- Carries a mower's blade motor, seals it from below and slides up and down to set the cutting height.
- Datum: the motor's mounting face on its axis, z up.
- Motor: 63 across, 80 long, pilot 25; six M5 threads on a 48 circle. Three hold the motor, three the blade's guard below. It gives off about 40 W.
- Guides: 8 mm rods at (±44, 44), in flanged plain plastic bushes 10 mm outside and 10 long, flange 1. They meet fixed stops at z = 68 at the bottom of the travel and at z = 118 at the top. The rod at x = −44 stands in slots and floats 0.6 either way along x.
- Lifting nut at (0, 62): 18 across, two M3 screws 27 apart.
- A rubber wiper of 78 bore seals on the outside from z = 23 to 70.
- Room: x ±55, y −54 to 77, less two corners cut off from (±55, 54) to (±22, 77).
- Load: 100 N upward at the guard's edge, 150 from the axis.
- Wet grass below. 3,000 a year.

Forty watts in a sealed pot must leave through the wall, so the cup is aluminium. Die casting gives pot, sleeves and nut seat in one piece; black paint protects it from wet grass.

The motor is screwed to a 3 mm floor that the blade's draught sweeps. An O-ring groove outside the screw circle seals it. Three short posts under the floor let the guard's washers clamp on metal.

Outside, the cup is 78.4 mm at the foot and opens by half a degree, enough to leave the die and little enough for the wiper to follow.

With the push on the far edge, 212 mm from the nut, each rod's bushes share 100 × 212/2 = 10.6 N m. The sleeves use all the height between the stops, 48 mm, with a bush at either end. Their centres are 39 mm apart, so each bears about 270 N, or 4 MPa. A push on the side edge is worse. The rod at x = −44 floats that way, so the other rod's bushes alone take 100 × 150 = 15 N m, besides their half of 100 × 62, 3.1 N m, square to it. Together that is 15.3 N m, or about 390 N and 5.5 MPa on each bush, which plastic plain bushes stand. Ribs tie sleeves and nut seat to the pot. The sleeves are reamed after casting, for true bores.

The model, in build123d:

```python
"""Motor cup. Here z is from the blade's cutting edge, so the motor's mounting face lies at z = 28; PLATFORM_TOP and CUT_LOW are from the ground."""

import math
from build123d import *

WALL = 3
THIN = 2.5
DRAFT = 1
CLEAR = {2.9: 3.2, 3: 3.4, 3.5: 3.9, 4: 4.5, 4.2: 4.6, 5: 5.5, 6: 6.6}
MOTOR_RING = (56, 1.5)
SQUEEZED = 0.76  # what a groove leaves of a cord
CUT_LOW = 25
PLATFORM_TOP = 121
SHIELD_POST = 9
CUP_FOOT, CUP_TOP, CUP_R, CUP_WALL, CUP_DRAFT = 25, 145, 39.2, 3.4, 0.5
BLADE_MOTOR_PILOT = 25
BLADE_MOTOR_PCD = 48
ROD_AT = (44, 44)
SLEEVE_D = 16
SLEEVE_FOOT = PLATFORM_TOP - CUT_LOW + 1
SCREW_Y = 62
NUT_D = 18
NUT_SPAN = 27
NUT_BOSS = 10
UP = (Align.CENTER, Align.CENTER, Align.MIN)


def tan(degrees):
    return math.tan(math.radians(degrees))


def polar(radius, degrees, centre=(0, 0)):
    return centre[0] + radius * math.cos(math.radians(degrees)), centre[1] + radius * math.sin(math.radians(degrees))


def circle_of(diameter, count, start=0):
    return [polar(diameter / 2, start + 360 * k / count) for k in range(count)]


def pair(x, y):
    return [(x, y), (-x, y)]


def polygon(points, radii=0):
    """A polygon with one radius at all corners, or {corner: radius}."""
    area = sum(a[0] * b[1] - a[1] * b[0] for a, b in zip(points, [*points[1:], points[0]]))
    with BuildSketch() as outline:
        Polygon(*(points if area > 0 else points[::-1]), align=None)
        if isinstance(radii, dict):
            for corner, radius in radii.items():
                fillet(outline.vertices().sort_by_distance((*points[corner], 0))[0], radius)
        elif radii:
            fillet(outline.vertices(), radii)
    return outline.sketch


def grown(sketch, amount):
    with BuildSketch() as outline:
        add(sketch)
        if amount:
            offset(amount=amount)
    return outline.sketch


def with_ears(sketch, points, diameter):
    with BuildSketch() as outline:
        add(sketch)
        with Locations(*points):
            Circle(diameter / 2)
    return outline.sketch


def both_sides(points):
    return [*points, *((-x, y) for x, y in points[::-1])]


def drafted(outline, wide, narrow, draft=DRAFT, edge=0):
    """The outline at the height wide, tapering to the height narrow, where its edge is rounded."""
    with BuildPart() as block:
        extrude(outline, amount=abs(narrow - wide), taper=draft)
        if edge:
            fillet(block.edges().group_by(Axis.Z)[-1], edge)
        if narrow < wide:
            mirror(about=Plane.XY, mode=Mode.REPLACE)
    return block.part.moved(Pos(0, 0, wide))


def turning(points, radii=0):
    """A section of (radius, height) revolved about z."""
    with BuildPart() as body:
        with BuildSketch(Plane.XZ):
            add(polygon(points, radii))
        revolve(axis=Axis.Z)
    return body.part


def bosses(points, diameter, wide, narrow, draft=DRAFT, mode=Mode.ADD):
    """Round bosses, or cored pockets, of that diameter at the height narrow."""
    height = abs(narrow - wide)
    radii = (diameter / 2 + height * tan(draft), diameter / 2)
    with Locations(*[(x, y, min(wide, narrow)) for x, y in points]):
        Cone(*(radii if narrow > wide else radii[::-1]), height, align=UP, mode=mode)


def rounds(points, diameter, start, end, mode=Mode.ADD):
    with Locations(*[(x, y, min(start, end)) for x, y in points]):
        Cylinder(diameter / 2, abs(end - start), align=UP, mode=mode)


def holes(points, diameter, start, end):
    rounds(points, diameter, start, end, Mode.SUBTRACT)


def rib(start, end, thickness, wide, narrow, draft=0.5):
    """A straight rib of that thickness at the height wide."""
    run = Vector(*end) - Vector(*start)
    with BuildSketch() as outline:
        with Locations((Vector(*start) + Vector(*end)) / 2):
            Rectangle(run.length, thickness, rotation=math.degrees(math.atan2(run.Y, run.X)))
    return drafted(outline.sketch, wide, narrow, draft)


def groove(line, cord, mouth, way):
    """The groove for a round cord on that outline, which it squeezes by a quarter."""
    floor = mouth + way * SQUEEZED * cord
    with BuildPart() as cut:
        add(drafted(grown(line, 0.66 * cord), mouth, floor))
        add(drafted(grown(line, -0.62 * cord), floor, mouth), mode=Mode.SUBTRACT)
    return cut.part


def ring_grooves(points, ring, mouth, way):
    """Grooves for an O-ring that seals on a face."""
    with BuildSketch() as line:
        Circle(sum(ring) / 2)
    with Locations(*points):
        add(groove(line.sketch, ring[1], mouth, way), mode=Mode.SUBTRACT)


RODS = pair(*ROD_AT)
CUP_SCREWS, SHIELD_SCREWS = circle_of(BLADE_MOTOR_PCD, 3, 30), circle_of(BLADE_MOTOR_PCD, 3, 90)
NUT_SCREWS = pair(NUT_SPAN / 2, SCREW_Y)
CUP_BUSH = (8, 10, 10, 15)


def cup_room():
    foot, top, radius = CUP_FOOT + WALL, CUP_TOP, CUP_R - CUP_WALL
    return turning([(0, foot), (radius, foot), (radius + (top - foot) * tan(DRAFT), top), (0, top)], {1: 1.5})


def cup_casting():
    """The motor cup as it leaves the die. It spreads the motor's heat, and the blade's draught washes its floor."""
    x, y = ROD_AT
    ears = polygon(both_sides([(CUP_R - 2, 0), (x + 10, y - 6), (x + 10, y + 8), (NUT_SPAN / 2 + 6, SCREW_Y + 14)]), {1: 8, 2: 8, 3: 8, 4: 8, 5: 8, 6: 8})
    with BuildPart() as cup:
        add(turning([(0, CUP_FOOT), (CUP_R, CUP_FOOT), (CUP_R + (CUP_TOP - CUP_FOOT) * tan(CUP_DRAFT), CUP_TOP), (0, CUP_TOP)], {1: 3}))
        add(drafted(with_ears(ears, [(0, 0)], 2 * CUP_R + 8), CUP_TOP, CUP_TOP - THIN, 3))
        bosses(RODS, SLEEVE_D - 1.5, CUP_TOP - 1, SLEEVE_FOOT)
        for rod in RODS:
            add(rib(polar(CUP_R - 2, math.degrees(math.atan2(rod[1], rod[0]))), rod, 3.6, CUP_TOP - 1, SLEEVE_FOOT + 14, 1.5))
        bosses([(0, SCREW_Y)], NUT_D + 5.5, CUP_TOP - 1, CUP_TOP - NUT_BOSS, 2)
        bosses(NUT_SCREWS, 6.5, CUP_TOP - 1, CUP_TOP - NUT_BOSS, 2)
        add(rib((0, CUP_R - 2), (0, SCREW_Y), 3, CUP_TOP - 1, CUP_TOP - NUT_BOSS + 0.5, 3))  # takes the lifting nut's thrust at the ends of the travel
        bosses(SHIELD_SCREWS, SHIELD_POST, CUP_FOOT + 1, CUP_FOOT - THIN, 3)  # the shield's washers are screwed down onto these
        add(cup_room(), mode=Mode.SUBTRACT)
        bosses(RODS, CUP_BUSH[1] - 3.4, CUP_TOP, SLEEVE_FOOT, 1.8, Mode.SUBTRACT)
        bosses([(0, SCREW_Y)], NUT_D + 0.3, CUP_TOP, CUP_TOP - NUT_BOSS, 3, Mode.SUBTRACT)
        bosses([(0, 0)], BLADE_MOTOR_PILOT + 0.2, CUP_FOOT + WALL, CUP_FOOT, 6, Mode.SUBTRACT)
        ring_grooves([(0, 0)], MOTOR_RING, CUP_FOOT + WALL, -1)  # outside the screws
    return cup.part


with BuildPart() as cup:
    add(cup_casting())
    holes(RODS, CUP_BUSH[1], SLEEVE_FOOT, CUP_TOP)  # reamed for a bush at either end
    holes(NUT_SCREWS, 3, CUP_TOP - NUT_BOSS, CUP_TOP)
    holes(CUP_SCREWS + SHIELD_SCREWS, CLEAR[5], CUP_FOOT - THIN, CUP_FOOT + WALL)

result = cup.part
```
